This shell bridges the two hulls of an unmanned catamaran and shelters its electronics under a separate hatch.

Datum: centreline, front wall's face, hull decks.
- Hulls: inner sides 240 mm off centre. The shell sits on 4 mm of squeezed gasket.
- Openings over the battery wells: 322 to 502 mm off centre, 200 to 712 aft. Cable openings: 335 to 439 off centre, 823 to 877 aft.
- Crossbeam bolts through 20 mm spacers: 340 and 466 off centre, 162 and 750 aft.
- Ten M6 screws into each hull press the floor on its gasket: 304 and 520 off centre, at 291, 401, 511 and 621 aft; 345 and 430 off centre, at 896 aft.
- An electronics plate, 340 × 740 mm, lies between the hulls, centred 550 aft.
- Front wall: five M16 sockets 302 up, from 170 starboard to 78 port; a switch with a 64 mm body, 234 port and 266 up.
- Antenna arch: M8-bolted feet 540 off centre, 970 aft, and 412 off centre, 1,075 aft. Under each aft foot an M20 cable gland screws into the wall itself.
- Hatch: hinges 220 off centre, 1,066 aft, and latches on the shell's sides, 170 aft and 34 up, each on two M6 screws.
- Smaller fittings: M22 stop button 226 port, 188 up, and M16 vent 362 starboard, 240 up, in the front wall; two M22 charging sockets in its rear face, 275 and 345 starboard, 180 up; M16 cable glands 330 off centre, 1,100 aft; M16 hose outlet aft, on the centreline, 50 below the decks.
- IP65 with the hatch shut; salt water; 0 to 40 °C.
- Twelve a year.

A welded or bonded box would have seams just where water collects. I mould the shell in one piece, rotationally, in HDPE with a 6 mm wall. At twelve a year one simple mould is enough, and openings are routed afterwards.

The process wants draft and round corners, so the sides lean 2° and the outer edges have 18 mm radii. A tub 430 mm wide drops between the hulls to 150 mm below their decks, with 25 mm clear on each side. It takes the electronics plate low down. The front wall is a hollow arch 70 mm deep, which stiffens it and leaves room behind the sockets. Three hand holes in its rear face reach their backs. Upright, that rear face would have no draft over a height of up to 322 mm, and the shell would grip the mould there as it shrinks. So the face leans forward by 1°, which takes 5.6 mm off the wall's depth at the top. The hand holes and the charging sockets sit square to it.

Round the hatch opening stands a rim 22 mm high, so water that passes the seal stays outside. It is moulded with a closed cap that is routed off. The crossbeam holes are 24 mm for 20 mm spacers, so the floor can shift 2 mm each way as it warms.

The part in CadQuery (millimetres):

```python
"""Housing. x runs to port from the centreline, y aft and z up; the front wall's face is at y = 1300, and the hull decks are at z = 840."""

import math
import cadquery as cq

X, Y, Z = cq.Vector(1, 0, 0), cq.Vector(0, 1, 0), cq.Vector(0, 0, 1)
SIDES = (1, -1)  # port, starboard
RIVET_NUT = {6: 9, 8: 11}  # hole for each thread
FITTING_HOLE = {16: 16.5, 22: 22.5}
GASKET_SET = 4
GLANDS = {"Gland": (16, (4,)), "Hull gland": (20, (5, 3)), "Pod gland": (20, (14,)), "Port arch gland": (20, (5, 5, 4)), "Starboard arch gland": (20, (5, 4, 4, 4))}
DECK = 840
WELL_X = 412
WELL_ENDS = (1500, 2012)
HAND_HOLE = 133.4  # 5 1/4 inch
FLOOR_SCREWS = [(WELL_X + x, 1591 + 110 * k) for x in (-108, 108) for k in range(4)] + [(345, 2196), (430, 2196)]  # they press the housing's floor on its gasket
WALL_Y, HOUSING_END, HOUSING_HALF, HOUSING_FOOT, HOUSING_TOP = 1300, 2480, 606, DECK + GASKET_SET, 930
HOUSING_WALL, HOUSING_EDGE, HOUSING_LEAN = 6, 18, 2  # wall and draft
TUB_HALF, TUB_FLOOR, TUB_ENDS = 215, 690, (1320, 2420)
BULKHEAD_T, BULKHEAD_TOP, BULKHEAD_R, BULKHEAD_LEAN = 70, 1252, 660, 1  # depth at the deck; the rear face leans forward, so that the shrinking shell lets go of the mould
STEP_HALF, STEP_TOP, STEP_ENDS = 468, 980, (2322, 2456)
OPENING = [(526, 1436), (526, 1720), (505, 2005), (450, 2230)]  # port half of the opening under the hatch
RIM_TOP, RIM_W, RIM_CAP, RIM_EDGE = 952, 11, 12, 8  # the coaming round it, inside the seal, is moulded with a cap that is routed off
WINDOW_X = (322, 502)
WINDOW_R = 12
LEAD_WINDOW = ((335, 439), (2123, 2177))  # round each hull's glands
ACCESS = [(-128, 1120), (26, 1120), (229, 1072)]  # hand holes in the bulkhead's aft wall, behind sockets and switches
CHARGE_SOCKETS = [(-275, 1020), (-345, 1020)]  # in the same wall, one for each battery
HINGE_X = 220
HINGE_SCREW_X = 26
HINGE_FOOT_Y = 2366
LATCH_Y = 1470
LATCH_SCREW_Y = 30
LATCH_SCREW_Z = 874
PANEL = (-56, 1146)
PANEL_SCREW = (174, 28)
SOCKET_X, SOCKET_Z = {"antenna": -170, "starboard": -90, "winch": -32, "dock": 26, "port": 78}, 1142
ISOLATOR = (234, 1106)
ISOLATOR_SCREW = 38
ISOLATOR_HOLE = 65
BUTTON = (226, 1028)
WALL_VENT = (-362, 1080)
BEAM_Y = (1462, 2050)
BEAM_BOLT_X = 340
EYE_BOLT_X = 466
FLOOR_HOLE = {6: 10, 10: 24}  # the floor moves 2 mm each way on its screws when it is 30 K warmer or colder than at assembly
POWER_PLATE_Y = 1850
POWER_SCREW = (150, 350)
STEP_GLAND, OUTLET = (330, 2400), (0, 790)
HOOP_TOP = 1664
HOOP_TILT = 19
HOOP_SHOULDER = 405
HOOP_FEET = {"front": (540, 2270, HOUSING_TOP), "rear": (412, 2375, STEP_TOP)}
ARCH_SOCKET = 12
ARCH_BOLT = (-28, 52)


def sin(degrees):
    return math.sin(math.radians(degrees))


def cos(degrees):
    return math.cos(math.radians(degrees))


def tan(degrees):
    return math.tan(math.radians(degrees))


def both(half, middle=0):
    return middle - half, middle + half


def corners(x, y, at=(0, 0)):
    return [(at[0] + i * x, at[1] + j * y) for j in (-1, 1) for i in (-1, 1)]


def outline(points, z, radius, grow=0):
    """A closed line through the points at height z, its corners rounded, ready to extrude."""
    wire = cq.Wire.makePolygon([cq.Vector(x, y, z) for x, y in points], close=True)
    wire = wire.fillet2D(radius, wire.Vertices())
    if grow:
        wire = wire.offset2D(grow)[0]
    return cq.Workplane("XY", origin=(0, 0, z)).add(wire).toPending()


def rounded_block(half, ends, heights, corner_radii, edge, wall, lean=HOUSING_LEAN):
    """A block with its corners (forward, aft) and edges rounded and its sides leaning in (lean > 0) or out, less wall all round."""
    inset = wall / cos(lean) + wall * tan(abs(lean))
    block = (
        cq.Workplane("XY", origin=(0, sum(ends) / 2, heights[0] + wall))
        .rect(2 * (half - inset), ends[1] - ends[0] - 2 * inset)
        .extrude(heights[1] - heights[0] - 2 * wall, taper=abs(lean))
    )
    for end, radius in zip(("<Y", ">Y"), corner_radii):
        block = block.edges().filter(lambda e: abs(e.tangentAt(0.5).z) > 0.9).edges(end).fillet(radius - wall)
    block = block.faces("<Z or >Z").edges().fillet(edge - wall)
    return block if lean > 0 else block.mirror("XY", (0, 0, sum(heights) / 2))


BEAM_BOLTS = [(x, y) for y in BEAM_Y for x in (BEAM_BOLT_X, EYE_BOLT_X)]


def handed(side, p):
    """A point or direction of the port side, for that side."""
    p = cq.Vector(p)
    return cq.Vector(side * p.x, p.y, p.z)


def hoop_points(which):
    """The port end of a hoop's centre line, and its port shoulder."""
    x, y, z = HOOP_FEET[which]
    lean = (HOOP_TOP - z - ARCH_SOCKET) * tan(HOOP_TILT)
    return cq.Vector(x, y, z + ARCH_SOCKET), cq.Vector(HOOP_SHOULDER, y + math.sqrt(lean ** 2 - (x - HOOP_SHOULDER) ** 2), HOOP_TOP)


def arch_foot_place(which, side):
    foot, shoulder = (handed(side, p) for p in hoop_points(which))
    return cq.Plane(foot - Z * ARCH_SOCKET, (shoulder - foot).cross(Z), Z)


def on_wall(p, out=0):
    return cq.Vector(p[0], WALL_Y - out, p[1])


def on_wall_back(p):
    """A place on the front wall's leaning rear face."""
    return on_wall(p, (p[1] - HOUSING_TOP) * tan(BULKHEAD_LEAN) - BULKHEAD_T)


ARCH_FEET = [arch_foot_place(which, s) for which in HOOP_FEET for s in SIDES]
ARCH_BOLTS = [foot.toWorldCoords((0, y, 0)) for foot in ARCH_FEET for y in ARCH_BOLT]
HINGE_FEET = [cq.Vector(x, HINGE_FOOT_Y, STEP_TOP) for s in SIDES for x in both(HINGE_SCREW_X, s * HINGE_X)]
POWER_FEET = [cq.Vector(x, y, TUB_FLOOR + HOUSING_WALL) for x, y in corners(*POWER_SCREW, (0, POWER_PLATE_Y))]
PANEL_SCREWS = corners(*PANEL_SCREW, PANEL) + [(PANEL[0], z) for z in both(PANEL_SCREW[1], PANEL[1])]
HOUSING_SIDE = cq.Vector(cos(HOUSING_LEAN), 0, sin(HOUSING_LEAN))
LATCH_SEAT = cq.Vector(HOUSING_HALF - (LATCH_SCREW_Z - HOUSING_FOOT) * tan(HOUSING_LEAN), LATCH_Y, LATCH_SCREW_Z)
TUB_BACK = cq.Vector(0, cos(HOUSING_LEAN), -sin(HOUSING_LEAN))
WALL_BACK = cq.Plane((0, WALL_Y + BULKHEAD_T, HOUSING_TOP), X, (0, cos(BULKHEAD_LEAN), sin(BULKHEAD_LEAN)))
OUTLET_SEAT = cq.Vector(OUTLET[0], TUB_ENDS[1] - (HOUSING_FOOT + 40 - OUTLET[1]) * tan(HOUSING_LEAN), OUTLET[1])
STEP_GLANDS = [handed(s, (*STEP_GLAND, STEP_TOP)) for s in SIDES]
CHARGE_SEATS = [on_wall_back(p) for p in CHARGE_SOCKETS]
ISOLATOR_SCREWS = corners(ISOLATOR_SCREW, ISOLATOR_SCREW, ISOLATOR)
LATCH_SCREWS = [(handed(s, LATCH_SEAT + Y * y), handed(s, HOUSING_SIDE)) for s in SIDES for y in both(LATCH_SCREW_Y)]
HOUSING_NUTS = [(p, Z) for p in HINGE_FEET] + [(on_wall(p), -Y) for p in PANEL_SCREWS + ISOLATOR_SCREWS] + LATCH_SCREWS  # M6
HOUSING_HOLES = ([(RIVET_NUT[8], p, Z) for p in ARCH_BOLTS] + [(RIVET_NUT[6], at, out) for at, out in HOUSING_NUTS] + [(RIVET_NUT[6], p - Z * HOUSING_WALL, -Z) for p in POWER_FEET]
                 + [(FLOOR_HOLE[m], cq.Vector(s * x, y, HOUSING_FOOT), -Z) for s in SIDES for m, points in ((10, BEAM_BOLTS), (6, FLOOR_SCREWS)) for x, y in points]
                 + [(d, on_wall(p), -Y) for d, p in [(18, (x, SOCKET_Z)) for x in SOCKET_X.values()] + [(ISOLATOR_HOLE, ISOLATOR), (FITTING_HOLE[22], BUTTON), (FITTING_HOLE[16], WALL_VENT)]]
                 + [(FITTING_HOLE[16], p, Z) for p in STEP_GLANDS] + [(FITTING_HOLE[16], OUTLET_SEAT, TUB_BACK)] + [(FITTING_HOLE[22], p, WALL_BACK.zDir) for p in CHARGE_SEATS]
                 + [(HAND_HOLE, on_wall_back(p), WALL_BACK.zDir) for p in ACCESS] + [(GLANDS["Port arch gland"][0], foot.origin, Z) for foot in ARCH_FEET[2:]])
OPENING_LINE = OPENING + [(-x, y) for x, y in OPENING[::-1]]
WINDOW_LINES = [[(s * x, y) for x, y in zip((*xs, *xs[::-1]), (ys[0], ys[0], ys[1], ys[1]))] for s in SIDES for xs, ys in ((WINDOW_X, WELL_ENDS), LEAD_WINDOW)]


def housing_body(wall=0):
    """The housing as a solid: deck, tub between the hulls, aft step, arched bulkhead and coaming; with wall, the room inside it."""
    behind = cq.Workplane(WALL_BACK).workplane(offset=-wall).rect(3000, 3000).extrude(200)
    below = cq.Workplane("XY", origin=(0, WALL_Y, HOUSING_TOP - 15)).rect(3000, 1000).extrude(-1500)
    bulkhead = (
        cq.Workplane("XZ", origin=(0, WALL_Y + wall, BULKHEAD_TOP - BULKHEAD_R))
        .circle(BULKHEAD_R - wall)
        .extrude(-2 * BULKHEAD_T)  # too deep, and then cut to the leaning face
        .cut(behind)
        .edges("not %LINE")
        .fillet(HOUSING_EDGE - wall)
        .cut(below)
    )
    coaming = (
        outline(OPENING_LINE, HOUSING_TOP - 15, WINDOW_R, RIM_W - 0.97 * wall)  # the wall comes out a little thin here
        .extrude(RIM_TOP + RIM_CAP - HOUSING_TOP + 15 - wall, taper=HOUSING_LEAN)
        .faces(">Z")
        .edges()
        .fillet(RIM_EDGE - wall)
    )
    body = (
        rounded_block(HOUSING_HALF, (WALL_Y - 30, HOUSING_END), (HOUSING_FOOT, HOUSING_TOP), (30, 150), HOUSING_EDGE, wall)
        .union(rounded_block(TUB_HALF, TUB_ENDS, (TUB_FLOOR, HOUSING_FOOT + 40), (40, 40), 20, wall, -HOUSING_LEAN))
        .union(rounded_block(STEP_HALF, STEP_ENDS, (HOUSING_TOP - 45, STEP_TOP), (40, 60), HOUSING_EDGE, wall))
        .union(bulkhead)
        .union(coaming)
    )
    joints = [edge for face in body.faces("|Z").vals() for loop in face.innerWires() for edge in loop.Edges()]
    return body.newObject(joints).fillet(10 + wall)


housing = housing_body().cut(housing_body(HOUSING_WALL))
housing = housing.cut(outline(OPENING_LINE, RIM_TOP, WINDOW_R, RIM_W + 2).extrude(RIM_CAP + 1))
for line in WINDOW_LINES:
    housing = housing.cut(outline(line, HOUSING_FOOT - 2, WINDOW_R).extrude(HOUSING_WALL + 4))
holes = [cq.Solid.makeCylinder(d / 2, HOUSING_WALL + 4, at + out, -out) for d, at, out in HOUSING_HOLES]

result = housing.cut(cq.Workplane("XY").newObject(holes))
```
